This is the foot of a 20 kg robot arm. Datum: the vertical axis, floor z = 0, x forward.

- Pedestal: M20 bolts at (±160, ±160), 16 mm pins at (120, 160) and (-120, -160), M12 jack screws at (-210, ±160).
- Gear unit: stands at z = 212 on a 172 mm pilot, 3 high. Twelve M12 on a 130 circle, the first 15° from x, enter from below. Its 244 mm case turns.
- Cable sleeve beneath it: flange 94 x 5, bore 60.
- Oil port: 8 mm, at (0, 74), to be drained outside.
- Sliding stop and buffers: 24 wide on radius 154, ±87° about the rear, floor z = 225. A lug sweeps above z = 259.
- Column: turns above z = 258 (274 outside radius 170).
- Rear lid at x = -214: M6 at y = ±106, z = 20, 128, 236.
- Gauge bracket at (175, 24): M6 at z = 223 and 241, 5 mm pins at 232 and 250.
- Harness clamp: two M6, 58 apart, under the unit at x = -105.
- Earth: M5 under the deck at (-42, 0). For the user's bonding leads, M8 at (-200, 20) and M6 at (-200, -20), from above.

Peak tilt and twist: 2,900 N m each. 1,200 a year.

The base has to be stiff, hollow for cables and open from below for twelve screws. That suits a cored sand casting in ductile iron, milled on its seats.

The body is a round drum, 366 mm across with 9 mm walls. At 2,900 N m a plain drum of that size sees only about 3 MPa, so strength doesn't set the wall. A 20 mm deck carries the gear unit, and its screws are reached through the open underside. The well round the unit is 256 mm wide at its mouth, which leaves more than 5 mm beside the turning case.

The foot is 20 mm thick and 430.5 x 370 mm, enough to surround the bolts. A box grows from the drum's rear to meet the lid. The stop slot is milled to 24.6 mm, 0.3 mm clear on each side.

Oil falls through the 8 mm port into a cross-drilled passage inside a rib, and leaves at a plug in the drum's side. Faces carry 3 mm of machining stock.

CAD program (CadQuery, mm):

```python
"""Base."""

import math
import cadquery as cq

X, Y, Z = cq.Vector(1, 0, 0), cq.Vector(0, 1, 0), cq.Vector(0, 0, 1)
IRON_STOCK = 3
DRAFT = 1.5
PITCH = {3: 0.5, 4: 0.7, 5: 0.8, 6: 1, 8: 1.25, 10: 1.5, 12: 1.75, 16: 1.5, 25: 1.5, 32: 1.5}
CLEAR = {3: 3.4, 4: 4.5, 5: 5.5, 6: 6.6, 8: 9, 10: 11, 12: 13.5}
POINT = math.tan(math.radians(20))  # height of a 140 degree drill point for each mm of radius
MAIN_GEAR = {"height": 46, "out": 172, "out_pcd": 130, "out_screw": 12}
CARRIER_SCREWS = 12
CARRIER_RECESS = 3
PORT_R, PORT_D = 74, 8  # the gear unit's oil port: distance from the axis, and bore
LARGE_PLUG = {"size": 16, "head": 21}
CLAMP_SCREWS = 58


def polar(r, degrees):
    return r * math.cos(math.radians(degrees)), r * math.sin(math.radians(degrees))


def corners(points):
    """Each corner of a closed outline as its points: one if sharp, three if rounded."""
    out = []
    for k, (u, v, *size) in enumerate(points):
        here = cq.Vector(u, v)
        if not size or not size[0]:
            out.append([here])
            continue
        a, b = ((cq.Vector(*points[j % len(points)][:2]) - here).normalized() for j in (k - 1, k + 1))
        half, r = a.getAngle(b) / 2, size[0]
        run = r / math.tan(half)
        out.append([here + a * run, here + (a + b).normalized() * (r / math.sin(half) - r), here + b * run])
    return out


def sketch(points, workplane):
    """The closed outline of corners (u, v) or (u, v, radius) on a workplane."""
    spots = corners(points)
    wire = workplane.moveTo(spots[0][0].x, spots[0][0].y)
    for here, there in zip(spots, spots[1:] + spots[:1]):
        if len(here) == 3:
            wire = wire.threePointArc(here[1].toTuple()[:2], here[2].toTuple()[:2])
        if (there[0] - here[-1]).Length > 1e-6:
            wire = wire.lineTo(there[0].x, there[0].y)
    return wire.close()


def box_of(u0, u1, v0, v1, r=0):
    return [(u0, v0, r), (u1, v0, r), (u1, v1, r), (u0, v1, r)]


def wrap(centre, r, a0, a1, pieces=3):
    """Corners that follow a circle anticlockwise from one angle to another."""
    step = (a1 - a0) % 360 / pieces
    far = r / math.cos(math.radians(step / 2))
    return [(centre[0] + (p := polar(far, a0 + step * (k + 0.5)))[0], centre[1] + p[1], r) for k in range(pieces)]


def sector(centre, r0, r1, a0, a1, corner=4.5):
    """Part of a ring, with rounded corners."""
    end = lambda r, a: (centre[0] + (p := polar(r / math.cos(math.radians(4)), a))[0], centre[1] + p[1], corner)
    arc = lambda r: wrap(centre, r, a0 + 4, a1 - 4, math.ceil((a1 - a0) / 90))
    return [end(r1, a0), *arc(r1), end(r1, a1), end(r0, a1), *arc(r0)[::-1], end(r0, a0)]


def turned(outline, at=(0, 0, 0), out=Z):
    """An outline of (radius, height) revolved about out."""
    along = Y if abs(out.x) > 0.99 else X
    plane = cq.Plane(at, along, along.cross(out))
    return sketch(outline, cq.Workplane(plane)).revolve(360, (0, 0, 0), (0, 1, 0))


def prism(points, plane, z0, z1):
    return sketch(points, cq.Workplane(plane).workplane(offset=z0)).extrude(z1 - z0)


def inset(points, by):
    """An anticlockwise outline moved inward, with its radii."""
    out = []
    for k, (u, v, *r) in enumerate(points):
        here = cq.Vector(u, v)
        a = (here - cq.Vector(*points[k - 1][:2])).normalized()
        b = (cq.Vector(*points[(k + 1) % len(points)][:2]) - here).normalized()
        there = here + Z.cross(a + b) * (by / (1 + a.dot(b)))
        out.append((there.x, there.y, r[0] - math.copysign(1, a.cross(b).z) * by if r and r[0] else 0))
    return out


def drafted(points, z, height, edge=0, draft=DRAFT):
    """An outline drawn with draft from a parting plane at z to one height; edge rounds the top."""
    slope = math.tan(math.radians(draft))
    wires = [sketch(inset(points, abs(h) * slope), cq.Workplane(origin=(0, 0, z + h))).val() for h in sorted((0, height))]
    solid = cq.Workplane(obj=cq.Solid.makeLoft(wires, True))
    return solid.faces(">Z").edges().fillet(edge) if edge else solid


def drilled(d, depth):
    """The profile of a blind hole with its drill point."""
    return [(0, -depth - d / 2 * POINT), (d / 2, -depth), (d / 2, 0), (0, 0)]


def tapped(size, depth):
    """The profile of a blind thread and its tapping drill."""
    pitch = PITCH[size]
    r, bottom = round(size - pitch + 0.01, 1) / 2, depth + 3 * pitch
    return [(0, -bottom - r * POINT), (r, -bottom), (r, -depth), (size / 2, -depth), (size / 2, 0), (0, 0)]


def reamed(d, depth):
    r = d / 2
    return [(0, -depth - 1 - (r - 0.1) * POINT), (r - 0.1, -depth - 1), (r - 0.1, -depth), (r, -depth), (r, 0), (0, 0)]


FOOT_FRONT, FOOT_REAR, FOOT_HALF, FOOT_THICK = 185, -245.5, 185, 20
ANCHOR, LOCATOR_X, JACK_X = 160, 120, -210
DRUM_R, DRUM_TOP, BASE_WALL = 183, 272, 9
BOX_FACE, BOX_HALF, BOX_TOP = -214, 118, 252
LEDGE_Z, WELL_R, DECK_UNDER = 255, 128, 192
A1_FACE = 258  # where the reducer's case meets the column
A1_OUT = A1_FACE - MAIN_GEAR["height"]
SLEEVE_BORE = 60
SLEEVE_FLANGE = 94
SLEEVE_LIP = 5
STOP_R = 154
STOP_WIDTH = 24
STOP_FLOOR = 225
STOP_SPAN = 10
STOP_TRAVEL = 25
BUFFER_SPAN = 26
SLOT_SPAN = STOP_SPAN + STOP_TRAVEL + 2 * BUFFER_SPAN
STOP_SLOT = sector((0, 0), STOP_R - STOP_WIDTH / 2 - 0.3, STOP_R + STOP_WIDTH / 2 + 0.3, 180 - SLOT_SPAN, 180 + SLOT_SPAN, 8)
GAUGE, GAUGE_SCREWS, GAUGE_PINS = cq.Vector(175, 24, 232), (-9, 9), (0, 18)
A1_PORT, A1_DRAIN = cq.Vector(0, PORT_R, A1_OUT), cq.Vector(0, 178, 201)
BASE_EARTH = (-42, 0, DECK_UNDER)
BOX_EARTHS = {8: (-200, 20, BOX_TOP - 1), 6: (-200, -20, BOX_TOP - 1)}  # for the user's bonding leads
HARNESS_PAD, WELL_FLOOR = cq.Vector(-105, 0, DECK_UNDER + 3), A1_OUT - 4  # the harness is clamped under the deck
LID_SCREWS = [(BOX_FACE, y, z) for y in (-106, 106) for z in (20, 128, 236)]


def base_skin():
    floor, notch, face = -IRON_STOCK, BOX_HALF + 4, BOX_FACE - IRON_STOCK
    foot = [(FOOT_FRONT, -FOOT_HALF, 30), (FOOT_FRONT, FOOT_HALF, 30), (FOOT_REAR, FOOT_HALF, 30), (FOOT_REAR, notch, 8), (face + 6, notch, 4),
            (face + 6, -notch, 4), (FOOT_REAR, -notch, 8), (FOOT_REAR, -FOOT_HALF, 30)]
    pad = A1_OUT + CARRIER_RECESS + IRON_STOCK
    drum = turned([(0, 0), (DRUM_R + 0.4, 0), (DRUM_R - 4.6, DRUM_TOP, 2), (170, DRUM_TOP, 2), (169.5, LEDGE_Z, 3), (WELL_R, LEDGE_Z, 3),
                   (WELL_R - 2, WELL_FLOOR, 6), (97, WELL_FLOOR, 3), (95, pad, 2), (0, pad)])
    box = drafted(box_of(face - 3, -100, -BOX_HALF - 2, BOX_HALF + 2, 10), floor, BOX_TOP + IRON_STOCK, draft=1, edge=4)
    box = box.cut(cq.Workplane().circle(170).extrude(DRUM_TOP))
    # the seam between the drum and the box
    seam = cq.selectors.BoxSelector((-185, -125, -1), (-130, 125, BOX_TOP + 4), boundingbox=True)
    return (
        drum.union(box).edges(seam).fillet(8)
        .union(drafted(foot, floor, FOOT_THICK + IRON_STOCK, edge=2, draft=1))
        .union(drafted(box_of(-11, 11, 90, WELL_R + 8, 3), WELL_FLOOR - 2, 7, draft=5))  # over the oil passage
        .cut(drafted(inset(STOP_SLOT, IRON_STOCK - 0.5), LEDGE_Z + 1, STOP_FLOOR + IRON_STOCK - LEDGE_Z - 1))
    )


def base_room():
    inner, under = DRUM_R - BASE_WALL, DECK_UNDER - IRON_STOCK
    room = turned([(0, -IRON_STOCK), (inner - 14, -IRON_STOCK), (inner - 14, FOOT_THICK - 4, 3), (inner, FOOT_THICK + 2, 5), (inner - 4, LEDGE_Z - 20, 6),
                   (WELL_R + 9, LEDGE_Z - 20, 6), (WELL_R + 7, HARNESS_PAD.z, 12), (82, HARNESS_PAD.z, 3), (78, under, 3), (27, under), (27, A1_OUT + 6), (0, A1_OUT + 6)])
    window = [(-106, 34, 4), (-96, 30, 4), (-96, 14, 8), (96, 14, 8), (96, 30, 4), (106, 34, 4), (106, 114, 4), (96, 118, 4), (96, 138, 4), (106, 142, 4), (106, 222, 4),
              (96, 226, 4), (96, 239, 8), (-96, 239, 8), (-96, 226, 4), (-106, 222, 4), (-106, 142, 4), (-96, 138, 4), (-96, 118, 4), (-106, 114, 4)]
    rib = [(70, under), (150, under), (158, under - 3), (DRUM_R, under - 3), (DRUM_R, A1_DRAIN.z + 15), (70, A1_DRAIN.z + 15)]
    return (
        room
        .union(prism(window, "YZ", BOX_FACE - 7, -100).cut(cq.Workplane().circle(inner + 7).extrude(DRUM_TOP)))
        .union(prism(box_of(-85, 85, 30, 170, 25), "YZ", -200, -120))
        .cut(prism(sector((0, 0), WELL_R, inner + 2, 176 - SLOT_SPAN, 184 + SLOT_SPAN), "XY", STOP_FLOOR - 10, LEDGE_Z))
        .cut(prism(rib, "YZ", -14, 14))  # rib round the oil passage
        .cut(prism(box_of(GAUGE.y - 12, GAUGE.y + 12, GAUGE.z - 19, LEDGE_Z, 6), "YZ", GAUGE.x - 21, DRUM_R))
    )


def make_base():
    base = base_skin().cut(base_room())

    # Underside, with its anchor holes, locating holes and jack threads
    base = (
        base
        .cut(cq.Workplane(origin=((FOOT_FRONT + FOOT_REAR) / 2, 0, -4)).box(470, 410, 4, centered=(True, True, False)))
        .cut(cq.Workplane().rarray(2 * ANCHOR, 2 * ANCHOR, 2, 2).circle(22 / 2).extrude(FOOT_THICK + 1))
        .cut(cq.Workplane().pushPoints([(s * LOCATOR_X, s * ANCHOR) for s in (-1, 1)]).circle(16 / 2).extrude(FOOT_THICK + 1))
        .cut(cq.Workplane().pushPoints([(JACK_X, s * ANCHOR) for s in (-1, 1)]).circle(12 / 2).extrude(FOOT_THICK + 4))
    )

    # Screw seat and earth thread under the deck
    base = base.cut(cq.Workplane(origin=(0, 0, DECK_UNDER)).circle(162 / 2).extrude(-4))
    base = base.cut(turned(tapped(5, 9), BASE_EARTH, -Z))

    # Carrier face and pilot, sleeve seat and cable hole
    cable, sleeve, pilot = SLEEVE_BORE / 2, SLEEVE_FLANGE / 2, MAIN_GEAR["out"] / 2
    lip, face = A1_OUT - SLEEVE_LIP, A1_OUT + CARRIER_RECESS
    base = base.cut(turned([
        (0, lip - 20), (cable, lip - 20), (cable, lip),
        (sleeve, lip), (sleeve, A1_OUT - 0.5), (sleeve + 0.5, A1_OUT),
        (pilot, A1_OUT), (pilot, face - 0.5), (pilot + 0.5, face),
        (100, face), (100, face + 4), (0, face + 4),
    ]))

    # Carrier holes and harness threads
    base = base.cut(
        cq.Workplane(origin=(0, 0, A1_OUT)).polarArray(MAIN_GEAR["out_pcd"] / 2, 15, 360, CARRIER_SCREWS)
        .circle(CLEAR[MAIN_GEAR["out_screw"]] / 2).extrude(-(A1_OUT - DECK_UNDER + 0.5))
    )
    base = base.cut(
        cq.Workplane(origin=(0, 0, WELL_FLOOR)).pushPoints([(HARNESS_PAD.x, s * CLAMP_SCREWS / 2) for s in (-1, 1)])
        .circle(6 / 2).extrude(-15)
    )

    # Oil port, oil passage and drain
    base = (
        base
        .cut(turned(drilled(PORT_D, A1_OUT - A1_DRAIN.z), A1_PORT, Z))
        .cut(turned(drilled(11, A1_DRAIN.y - PORT_R + PORT_D / 2), A1_DRAIN, Y))
        .cut(turned(box_of(0, (LARGE_PLUG["head"] + 4) / 2, 0, 4), A1_DRAIN, Y))
        .cut(turned(tapped(LARGE_PLUG["size"], 15), A1_DRAIN, Y))
    )

    # Bonding seats and threads
    for size, spot in BOX_EARTHS.items():
        base = base.cut(cq.Workplane(origin=spot).circle(18 / 2).extrude(4))
        base = base.cut(cq.Workplane(origin=spot).circle(size / 2).extrude(-15))

    # Lid face and threads
    base = base.cut(cq.Workplane(origin=(BOX_FACE - 4, 0, 126)).box(8, 2 * BOX_HALF + 6, 290))
    for spot in LID_SCREWS:
        base = base.cut(turned(tapped(6, 12), spot, -X))

    # Gauge seat, threads and pin holes
    base = base.cut(cq.Workplane(origin=(GAUGE.x + 4, GAUGE.y, GAUGE.z + 9)).box(8, 30, 66).edges("|X").fillet(8))
    for z in GAUGE_SCREWS:
        base = base.cut(turned(tapped(6, 12), GAUGE + Z * z, X))
    for z in GAUGE_PINS:
        base = base.cut(turned(reamed(5, 9), GAUGE + Z * z, X))

    return base.cut(prism(STOP_SLOT, "XY", STOP_FLOOR, LEDGE_Z + 5))


result = make_base()
```
